Link between a rake and the carriage that moves it. Datum: the rear face of the carriage's aluminium plate, at the height of the rake bar's axis.

The plate is 4 mm thick and 82 wide; it reaches 11 mm above the datum and 61 below. The rake bar is an aluminium box section, 20 mm square outside, with a 2 mm wall. It runs level across the robot, its axis 50 mm behind the plate, and its end is cut at 45 degrees where it turns toward the plate. The joint is permanent.

Tines on the bar meet 40 N of soil drag, up to 235 mm below its axis and 142 mm to one side of this part. The same 40 N can act sideways when the rake shifts. One a year, for outdoor use.

The bar arrives with a 45 degree end, so the cleanest corner is a matching mitre in the same 20 mm section: the walls meet all round and can be welded. I choose 6063 tube with a 2 mm wall, which welds readily, and saw it square at the plate. On the axis it is 50 mm long, 60 on the outer side of the corner and 40 on the inner.

Drag bends it in two planes: 40 x 235 = 9,400 N mm and 40 x 142 = 5,700 N mm. On a modulus of 787 mm³ the corner of the section sees 19 MPa. A sideways push twists it with 9,400 N mm, which gives 7 MPa of shear in the closed tube. Both are low, and they need to be, since welding softens the alloy next to the seam. There are no holes.

CAD program (build123d, mm):

```python
"""Rake stub. Its origin lies where its axis meets the rake bar's, 50 behind the datum; x points forward to the plate, z up."""

from functools import cache
from build123d import *

X = Vector(1, 0, 0)
Y = Vector(0, 1, 0)
ON_FLOOR = (Align.CENTER, Align.CENTER, Align.MIN)
PITCH = {2: 0.4, 3: 0.5, 4: 0.7, 5: 0.8, 6: 1, 8: 1.25}
LEAD_IN = 0.4
EDGE_BREAK = 0.3  # brushed by hand onto pieces that are too long for the tumbler
CARRIAGE_BACK = -337
RAKE_PLATE_T = 4
BAR = 20
BAR_WALL = 2
BAR_Y = -391
STUB_L = CARRIAGE_BACK - RAKE_PLATE_T - BAR_Y


def aim(at, z, x=None):
    """The place at a point whose z axis, and as nearly as can be whose x axis, point the given ways."""
    z = Vector(z).normalized()
    x = Vector(x) if x is not None else (Y if abs(z.X) > 0.9 else X)
    return Location(Plane(Vector(at), x - z * x.dot(z), z))


def core(d):
    return round(d - PITCH[d], 1)


def lead_in(at, way, d):
    """Chamfers the mouth of a bore that goes in that way."""
    with Locations(aim(at, way)):
        Cone(d / 2 + LEAD_IN, d / 2 - LEAD_IN, 2 * LEAD_IN, align=ON_FLOOR, mode=Mode.SUBTRACT)


def mouths(hole):
    """Place and way in of each lead-in."""
    return [(Vector(hole.at), hole.way), (Vector(hole.at) + hole.way * hole.depth, -hole.way)][:hole.leads]


def drill(holes):
    """Cuts drilled, reamed and tapped holes into the piece that is being built."""
    for hole in holes:
        with Locations(aim(hole.at, hole.way)):
            Cylinder(hole.d / 2, hole.depth, align=ON_FLOOR, mode=Mode.SUBTRACT)
            if hole.kind == "tapped":
                Cylinder(core(hole.d) / 2, hole.depth + 2 * PITCH[hole.d], align=ON_FLOOR, mode=Mode.SUBTRACT)
            if hole.kind == "sunk":  # ISO 10642 M4
                Cone(4.5, hole.d / 2, 4.5 - hole.d / 2, align=ON_FLOOR, mode=Mode.SUBTRACT)
        for at, way in mouths(hole):
            lead_in(at, way, hole.d)


def block(x, y, z, mode=Mode.ADD):
    """A box between the given limits."""
    with Locations((sum(x) / 2, sum(y) / 2, sum(z) / 2)):
        Box(abs(x[1] - x[0]), abs(y[1] - y[0]), abs(z[1] - z[0]), mode=mode)


def square_bar(size, start, end, holes=(), wall=None):
    """Along x; with a wall it is a tube."""
    with BuildPart() as bar:
        block((start, end), (-size / 2, size / 2), (-size / 2, size / 2))
        if wall:
            block((start, end), (wall - size / 2, size / 2 - wall), (wall - size / 2, size / 2 - wall), Mode.SUBTRACT)
        else:
            chamfer(bar.faces().filter_by(Axis.X).edges(), EDGE_BREAK)
        drill(holes)
    return bar.part


def mitred(end, side, holes=()):
    """Rake tube along x, mitred through the origin."""
    with BuildPart() as tube:
        add(square_bar(BAR, -BAR / 2, end, holes, BAR_WALL))
        split(bisect_by=Plane((0, 0, 0), z_dir=(1, side, 0)))
    return tube.part


@cache
def make_rake_stub():
    return mitred(STUB_L, 1)


result = make_rake_stub()
```
